At the front end of a floor jack's lifting arm, each of the two 15 mm structural-steel cheeks must hold a bronze bush, 44 mm outside and 40 mm long, in which the saddle bracket's pin turns. Design the seat that joins bush to cheek. Taking the cheek's outer face as zero, the bush runs from 0 to 40 mm inward and has its grease hole at 30 mm; the bracket passes 1 mm outside that face. The cheek's nose is rounded to 42 mm about the pin. An off-centre load presses on one bush with about 200 kN. Grease comes through a bought M6 nipple with 5.5 mm of thread. The two bushes of an arm must line up, and 2,000 seats are needed a year.

The bush is longer than the cheek is thick, so the seat is a ring set through the cheek and welded to it. It is sawn from 57 × 8 mm tube in S355. The tube's 41 mm bore leaves 1.5 mm a side, and both seats of an arm are bored to 44 mm in line after welding, which removes the weld's distortion.

At 57 mm outside, 200 kN bears on the 15 mm cheek with 234 MPa, and about 13 mm of cheek remains round the ring. The finished wall is 6.5 mm, enough for the nipple's 5.5 mm of thread without touching the bush.

The ring is 40 mm long, like the bush, and flush with the cheek's outer face, so the bracket passes freely. The M6 hole at 30 mm meets the bush's grease hole and lies 15 mm inside the cheek, clear of the weld.

The part in FreeCAD (millimetres):

```python
"""Nose boss."""

import FreeCAD as App
import Part
from FreeCAD import Vector

PIN_D = 40
NOSE_BUSH = (44, PIN_D, 40)
NOSE_BOSS = (57, 8, NOSE_BUSH[2])
GREASE_AT = 30

grease_hole = Part.makeCylinder(
    6 / 2, NOSE_BOSS[0], Vector(0, 0, GREASE_AT), Vector(0, 1, 0)
)

outer = Part.makeCylinder(NOSE_BOSS[0] / 2, NOSE_BUSH[2])
bore = Part.makeCylinder(NOSE_BUSH[0] / 2, NOSE_BUSH[2])
boss = outer.cut(bore).cut(grease_hole)

result = boss
Part.show(result)
```
